- Joins the heads of two posts on one side of the tower that carries a robot's arm.
- Datum: the bar's middle, on top of a 3 mm shelf that it lies on.
- Shelf: M5 bolts straight down at x = ±22.
- Corner plates lie on its outer face and hold it to the posts: M5 bolts at x = ±44 and ±64, 12.7 mm above the shelf.
- Two cross bars, 25.4 mm square, meet its inner face at x = ±84. The posts stand under the shelf at the same places, also 25.4 mm wide.
- When the arm's motor pulls its hardest, the shelf is pushed up with about 750 N at x = 84 and down at x = -84, or the reverse.
- All bolts are tightened fully.
- Two a year, used indoors.

I take 25.4 mm square tube with 1.6 mm walls, in 6061-T6, to match the cross bars. At 193.4 mm it ends flush with the posts' outer faces.

Strength is no issue. The 750 N acts 20 mm beyond the outer bolt, so the bar bends with 15 N m, and 15,000 / 1,130 is about 13 MPa. What could fail is the wall under a tight bolt. Each bolt therefore runs through an 8 mm sleeve inside the tube. One wall is drilled 8.1 mm to let the sleeve in, and the other 5.3 mm, so that the sleeve stands on its inner face and takes the clamp.

The large holes are in the inner wall for the four level bolts, away from the corner plates, and in the top wall for the two upright ones, away from the shelf. Sawing and drilling is all the work.

CAD program (OpenSCAD, mm):

```openscad
// Side bar. The origin is the tube's centre, 12.7 above the shelf's top; z is up, and the inner face looks to -y.

$fn = 96;

THROUGH = 1000;
M5_HOLE = 5.3;
TUBE = 25.4;
TUBE_WALL = 1.6;
CRUSH_HOLE = 8.1;
POST_X = 84;
TOWER_X = POST_X + TUBE / 2;
SIDE_BAR_BOLTS = [64, 44];
SIDE_BAR_DOWN = 22;
ACROSS = [-1, 1];

length = 2 * TOWER_X;

// Tube along X about the origin.
module square_tube(length) {
    rotate([90, 0, 90])
        linear_extrude(length, center = true)
            difference() {
                square(TUBE, center = true);
                square(TUBE - 2 * TUBE_WALL, center = true);
            }
}

// Bolt hole through both walls, opened to the sleeve's size in the wall on +z.
module sleeve_holes() {
    cylinder(d = M5_HOLE, h = THROUGH, center = true);
    cylinder(d = CRUSH_HOLE, h = TUBE);
}

difference() {
    square_tube(length);
    for (side = ACROSS) {
        for (x = SIDE_BAR_BOLTS)
            translate([side * x, 0, 0])
                rotate([90, 0, 0])
                    sleeve_holes();
        translate([side * SIDE_BAR_DOWN, 0, 0])
            sleeve_holes();
    }
}
```
